A robot vehicle's cabinet needs its rear wall, which also serves as the operator's panel. Heights are from the ground, depths back from the rear face of two upright posts.

- A skirt below ends at 382. Its outline, to be continued upward, is 580 wide and 91.5 deep, with 58 mm corner cuts.
- The cabinet's top plate lies between 877 and 892, its edge 2 mm inside that outline.
- The posts have 4.5 mm holes at ±266 from the centreline, at heights 450, 560, 735 and 830. M4 x 8 screws come through them from the front.
- A pendant tray opens through the wall: 366 wide, 320 high, centred at 639.
- On the right corner cut, a stop with a 60 mm collar sits at 760 and three buttons at 690, 649 and 608. All need 22.3 mm holes.
- Side panels start 1 mm ahead of the posts' rear face.
- Indoors; 100 a year.

No screw should show on the operator's side, so the fixing has to come from within. The sheet turns in 36 mm behind the posts, and eight clinch nuts in those edges take the M4 screws from the front.

Folded 1.5 mm DC01 needs no tool of its own at this volume. The four outer bends have an 8 mm inner radius; the two at the turned-in edges have 1.5 mm, for a tight seam beside the side panels.

The shell runs from 382.5 to 892 mm, which leaves 0.5 mm over the skirt and ends flush with the top plate. From 876 mm up the turned-in edges are cut away, as they would run into that plate.

Each corner face is 82 mm wide, 74 of it flat between the bends, enough for the stop's 60 mm collar, and turns the controls toward someone at the rear or the side. The tray's opening is cut with 1 mm corners. The shell is powder-coated once the tray is welded in.

The model, in build123d:

```python
"""Cabinet shell. x runs forward from the vehicle's middle, so the posts' rear face lies at -513.5; z runs up from the ground."""

from types import SimpleNamespace as Sizes
from build123d import *

END, SIDE, CORNER = 605, 290, 58  # upper body: half length, half width, corner cut
SKIN = 1.5
SOFT_BEND = 8
DECK_Z = 390
CABINET_Z = 892
DECK_T = 8
REAR_SEAM = -513.5
PANEL_HOLE = 22.3
CABINET_STOP_Z, CABINET_BUTTON_Z = 760, (690, 649, 608)
RECESS_W = 366
RECESS_H = 320
RECESS_Z = 639
GIRDER_TOP = DECK_Z - DECK_T
ANGLE_T = 4
TOP_T = 15
TOP_Z = CABINET_Z - TOP_T
CLINCH = {4: Sizes(hole=5.4, d=7.9, t=2), 6: Sizes(hole=8.7, d=11, t=4)}
HANGING = (Align.CENTER, Align.CENTER, Align.MAX)
X = Vector(1, 0, 0)
Z = Vector(0, 0, 1)
BOTH = (-1, 1)


def on(point, normal=Z):
    """A place on a face; its z looks out of the work."""
    return Location(Plane(origin=point, z_dir=normal))


def sunk(places, depth):
    return [place * Pos(0, 0, -depth) for place in places]


def outline(corners, plane=Plane.XY):
    """A closed sketch; a corner's third number is its radius."""
    with BuildSketch(plane) as sketch:
        Polygon(*[c[:2] for c in corners], align=None)
        for c in corners:
            if len(c) > 2:
                fillet(sketch.vertices().sort_by_distance((*c[:2], 0))[0], c[2])
    return sketch.sketch


def mirrored(half):
    """The corners of one half, and their mirror images across the first axis."""
    return half + [(c[0], -c[1], *c[2:]) for c in reversed(half) if c[1]]


def bent(path, t, plane=Plane.XY):
    """The section of a bent sheet that lies to the left of its path; a corner's third number is the inner radius."""
    ways = [(Vector(b[:2]) - Vector(a[:2])).normalized() for a, b in zip(path, path[1:])]
    near, far = [], []
    for c, a, b in zip(path, ways[:1] + ways, ways + ways[-1:]):
        other = Vector(c[:2]) + Z.cross(a + b) * (t / (1 + a.dot(b)))
        left = a.cross(b).Z > 0
        near.append((*c[:2], c[2] + t * left) if len(c) > 2 else c)
        far.append((other.X, other.Y, c[2] + t * (not left)) if len(c) > 2 else (other.X, other.Y))
    return outline(near + far[::-1], plane)


def rounded(width, height, r, centre=(0, 0), plane=Plane.XY):
    with BuildSketch(plane) as sketch:
        with Locations(centre):
            RectangleRounded(width, height, r)
    return sketch.sketch


def block(xs, ys, zs, mode=Mode.ADD):
    with Locations((sum(xs) / 2, sum(ys) / 2, sum(zs) / 2)):
        Box(*(abs(b - a) for a, b in (xs, ys, zs)), mode=mode)


def holes(places, d, depth):
    """Holes from each place inward, open a little outward for a curved face."""
    with Locations(*sunk(places, -0.3)):
        Cylinder(d / 2, depth + 0.3, align=HANGING, mode=Mode.SUBTRACT)


RETURN_Y, SHELL_SCREW_Z = 266, (450, 560, 735, 830)


def return_screws():
    """From the front through a post into the nuts of the shell's turned-in edge; the places lie on the post's front face."""
    return [on((REAR_SEAM + ANGLE_T, s * RETURN_Y, z), X) for z in SHELL_SCREW_Z for s in BOTH]


CORNER_WAY = Vector(-1, -1, 0).normalized()


def on_corner(z):
    """The middle of the cabinet's cut corner, which carries its stop and buttons."""
    return on((CORNER / 2 - END, CORNER / 2 - SIDE, z), CORNER_WAY)


def upper_plan(inset, r):
    """The corners of the upper body at its right side, from the rear to the front."""
    end, side, cut = END - inset, SIDE - inset, CORNER - 0.586 * inset
    return [(-end, cut - side, r), (cut - end, -side, r), (end - cut, -side, r), (end, cut - side, r)]


def rear_wrap(z0, z1, clear):
    """Round the cabinet end, with turned-in edges that are cut back between the heights in clear."""
    path = mirrored([(REAR_SEAM, 36 - SIDE), (REAR_SEAM, -SIDE, SKIN), *upper_plan(0, SOFT_BEND)[1::-1]])[::-1]
    with BuildPart() as wrap:
        extrude(bent(path, SKIN, Plane.XY.offset(z0)), z1 - z0)
        block((REAR_SEAM - 2 * SKIN - 1, 0), (-SIDE - 1, SIDE + 1), clear, Mode.SUBTRACT)
    return wrap.part


with BuildPart() as shell:
    add(rear_wrap(GIRDER_TOP + 0.5, CABINET_Z, (TOP_Z - 1, CABINET_Z)))
    holes(sunk(return_screws(), ANGLE_T), CLINCH[4].hole, SKIN)
    extrude(rounded(RECESS_W, RECESS_H, 1, (0, RECESS_Z), Plane.YZ.offset(-END)), SKIN, mode=Mode.SUBTRACT)
    holes([on_corner(z) for z in (CABINET_STOP_Z, *CABINET_BUTTON_Z)], PANEL_HOLE, SKIN)

result = shell.part
```
